A walking toy's leg hangs on gears that are also its cranks. Design that gear. Datum: its inner face, on its axis; heights run outward.

- Driven at 1:2.25 by an 8-tooth pinion, module 1, 20 degrees, shifted out by 0.35, 13 mm away. The pinion ends at height 5.55 mm and must not slide out past it. Its flange, 12.6 mm across, lies at 0.45 to 1.45 mm.
- Turns on a 4.5 mm pin whose barbs catch behind 4.5 mm of material and need a 5.8 mm bore beyond.
- Carries the leg's fixed pin 7 mm off the axis, seated at height 14.45 mm: 4.5 mm thick, two hooks catching 4.7 mm deep, a 2 mm slot between them.
- Round that pin, an 8.5 mm cylinder lifts a lever at heights 7.4 to 12.7 mm.
- Stay within 12.5 mm of the axis.
- Load: 0.8 N from the leg, 22 N mm at stall.
- The builder must see its timing from outside.
- 400,000 a year.

The ratio gives 18 teeth, shifted in by 0.35 to match the pinion. They are 4 mm wide and start at 1.95 mm, clear of the pinion's flange. At stall a tooth carries 22/9 = 2.4 N, so moulded acetal is ample, and it runs dry on the pin.

Outside the teeth sits a disc, 20.4 mm across and 1 mm thick. It overlaps the pinion's end with a gap of 0.4 mm and so keeps the pinion on its shaft without another piece.

The boss is the 8.5 mm cylinder itself, carried out to 14.45 mm. It holds the leg's pin and pushes the lever. Its reach of 11.4 mm with draft stays inside the limit. A 1 mm key in the socket's floor enters the pin's slot and turns the hooks to two windows, through which the mould forms the catches without undercuts.

The back is cored round the hub to keep the section even. A 0.2 mm deep triangle opposite the boss shows the timing.

CAD program (build123d, mm):

```python
"""Crank gear."""

from functools import cache
from math import acos, cos, degrees, pi, radians, sin, tan
from build123d import *

def polar(length, angle, start=(0, 0)):
    """The point at that length and angle from start."""
    return (start[0] + length * cos(radians(angle)), start[1] + length * sin(radians(angle)))


def lean(height, angle=1):
    """What a drafted wall loses over its height."""
    return height * tan(radians(angle))


UP = (Align.CENTER, Align.CENTER, Align.MIN)
DOWN = (Align.CENTER, Align.CENTER, Align.MAX)
RIB_DRAFT = 0.8
WALL = 1.5
PEG, PEG_LENGTH, FIT = 4.5, 6, 0.05  # a fixed peg is round or hexagonal and slides into its socket
SOCKET = PEG + FIT
CATCH = 1.3
HOOK_ROOM = 5.4
BORE_LENGTH = PEG_LENGTH - CATCH
RUN = 0.2  # clearance of a turning pin
PLAY = 0.15  # end play at each face
LEAD_IN = 0.3
LINK = 5.3
RECESS, RECESS_DEPTH = 5.8, 0.8
COLLAR_THICK = 1.2
SLOT_ANGLE = -50
PRESSURE_ANGLE = 20
SHIFT, BACKLASH, PINION_ADDENDUM = 0.35, 0.1, 0.8  # in modules
SIDE_MODULE = 1
CRANK_TEETH = 18
CRANK_RADIUS, CRANK_ANGLE = 7, 78
FLANK = 17
ENGRAVED = 0.2
CRANK_AT = FLANK + COLLAR_THICK + PLAY
CRANK_HUB, CRANK_POCKET, CRANK_TEETH_AT = 7.6, 12.6, 20.3  # hub and pocket
DISC, DISC_AT, DISC_FACE = 20.4, 24.3, 25.3
BOSS, BOSS_END, BOSS_BLEND = 8.5, 32.8, 0.5
BOSS_WINDOW, BOSS_KEY = (1.6, 2.1, 3.1), (1, 3.5)  # for the pin's hooks, and the key in its slot
MARK, MARK_AT = 1.2, 8.2


def socket(diameter, depth, lead_in=LEAD_IN):
    """The cutter for a round hole down from z = 0, with a lead-in at its mouth."""
    with BuildPart() as part:
        Cylinder(diameter / 2, depth, align=DOWN)
        Cone(diameter / 2, diameter / 2 + lead_in, lead_in, align=DOWN)
    return part.part


def circle(across):
    with BuildSketch() as sketch:
        Circle(across / 2)
    return sketch.sketch


def post(diameter, height):
    """A drafted post that hangs from z = 0 and has that diameter at its tip."""
    with BuildPart() as part:
        Cone(diameter / 2, diameter / 2 + lean(height, RIB_DRAFT), height, align=DOWN)
    return part.part


def kit_socket(shape=circle, bore=BORE_LENGTH, room=0):
    """The cutter for a fixed peg's socket, down from z = 0: a lead-in, the drafted bore, and room for the hook behind it."""
    mouth = SOCKET + 2 * lean(bore - LEAD_IN, RIB_DRAFT)
    with BuildPart() as part:
        loft([Pos(Z=-depth) * shape(across) for depth, across in ((0, mouth + 2 * LEAD_IN), (LEAD_IN, mouth), (bore, SOCKET))], ruled=True)
        if room:
            with Locations((0, 0, -bore)):
                Cone(HOOK_ROOM / 2 + lean(room, RIB_DRAFT), HOOK_ROOM / 2, room, align=DOWN)
    return part.part


def pin_hole(depth, recess=RECESS_DEPTH):
    """The cutter for a running hole up from z = 0: a lead-in for the barbs, and a recess for them at the far face."""
    with BuildPart() as part:
        add(socket(PEG + RUN, depth), rotation=(180, 0, 0))
        with Locations((0, 0, depth)):
            Cylinder(RECESS / 2, recess, align=DOWN)
    return part.part


@cache
def teeth(module, count, shift):
    """An involute gear with one tooth on +x. Pinions are shifted out and wheels in."""
    pressure = radians(PRESSURE_ANGLE)
    base = module * count / 2 * cos(pressure)
    root = module * (count / 2 + shift - 1.25)
    tip = module * (count / 2 + shift + (PINION_ADDENDUM if shift > 0 else 1))
    start = max(base, root)

    def flank(radius, side):
        roll = acos(min(base / radius, 1))
        half = (pi / 2 + 2 * shift * tan(pressure) - BACKLASH) / count + tan(pressure) - pressure - tan(roll) + roll
        return degrees(half) * side

    with BuildSketch() as sketch:
        with BuildLine():
            for k in range(count):
                middle, pitch = 360 * k / count, 360 / count
                for side in (-1, 1):
                    ThreePointArc(*(polar(r, middle + flank(r, side)) for r in (start, 0.55 * start + 0.45 * tip, tip)))
                    if root < base:
                        Line(*(polar(r, middle + flank(r, side)) for r in (root, base)))
                ThreePointArc(*(polar(tip, middle + flank(tip, side)) for side in (-1, 0, 1)))
                ThreePointArc(*(polar(root, middle + a) for a in (flank(root, 1), pitch / 2, pitch + flank(root, -1))))
        make_face()
    return sketch.sketch


def boss_windows():
    """The cutter for the two windows in which the crank pin's hooks catch. Both open to the gear's back, one through its pocket and one between two teeth"""
    width, inner, outer = BOSS_WINDOW
    top = BOSS_END - BORE_LENGTH
    with BuildPart() as part:
        with BuildSketch(Plane.XY.offset(top - CRANK_AT)):
            with Locations(Location((CRANK_RADIUS, 0), SLOT_ANGLE - CRANK_ANGLE)):
                with GridLocations(0, inner + outer, 1, 2):
                    Rectangle(width, outer - inner)
        extrude(amount=DISC_FACE - WALL - top, taper=-RIB_DRAFT)
    return part.part


@cache
def make_crank_gear():
    """z = 0 is the hub's inner face; the boss lies on +x."""
    teeth_at, disc_at, face, end = (z - CRANK_AT for z in (CRANK_TEETH_AT, DISC_AT, DISC_FACE, BOSS_END))
    with BuildPart() as part:
        with Locations((0, 0, disc_at)):
            Cylinder(DISC / 2, face - disc_at, align=UP)
        chamfer(part.edges().sort_by(Axis.Z)[-1], LEAD_IN)
        extrude(Pos(Z=teeth_at) * teeth(SIDE_MODULE, CRANK_TEETH, -SHIFT), disc_at - teeth_at)
        with Locations((0, 0, face - WALL)):
            Cone(CRANK_POCKET / 2 + lean(face - WALL), CRANK_POCKET / 2, face - WALL, align=DOWN, mode=Mode.SUBTRACT)
            add(post(CRANK_HUB, face - WALL))
        with Locations((CRANK_RADIUS, 0, face - LEAD_IN)):
            Cone(BOSS / 2 + lean(end - face), BOSS / 2, end - face + LEAD_IN, align=UP)
            Cone((BOSS - BOSS_BLEND) / 2, BOSS / 2 + lean(end - face), face - LEAD_IN - disc_at, align=DOWN)
        # Socket of the crank pin; a key in its floor enters the pin's slot and turns the hooks to their windows
        with Locations((CRANK_RADIUS, 0, end)):
            add(kit_socket(), mode=Mode.SUBTRACT)
        with Locations((CRANK_RADIUS, 0, end - BORE_LENGTH)):
            rest = end - BORE_LENGTH - face
            add(post(SOCKET - 2 * lean(rest, RIB_DRAFT), rest), mode=Mode.SUBTRACT)
        with BuildSketch(Plane.XY.offset(face)):
            with Locations((CRANK_RADIUS, 0)):
                Rectangle(HOOK_ROOM, BOSS_KEY[0], rotation=SLOT_ANGLE - CRANK_ANGLE)
        extrude(amount=BOSS_KEY[1], taper=RIB_DRAFT)
        add(boss_windows(), mode=Mode.SUBTRACT)
        add(pin_hole(end, end - LINK + RECESS_DEPTH), mode=Mode.SUBTRACT)
        # Timing mark opposite the boss
        with BuildSketch(Plane.XY.offset(face)):
            with Locations((-MARK_AT, 0)):
                RegularPolygon(MARK, 3, rotation=180)
        extrude(amount=-ENGRAVED, mode=Mode.SUBTRACT)
    return part.part


result = make_crank_gear()
```
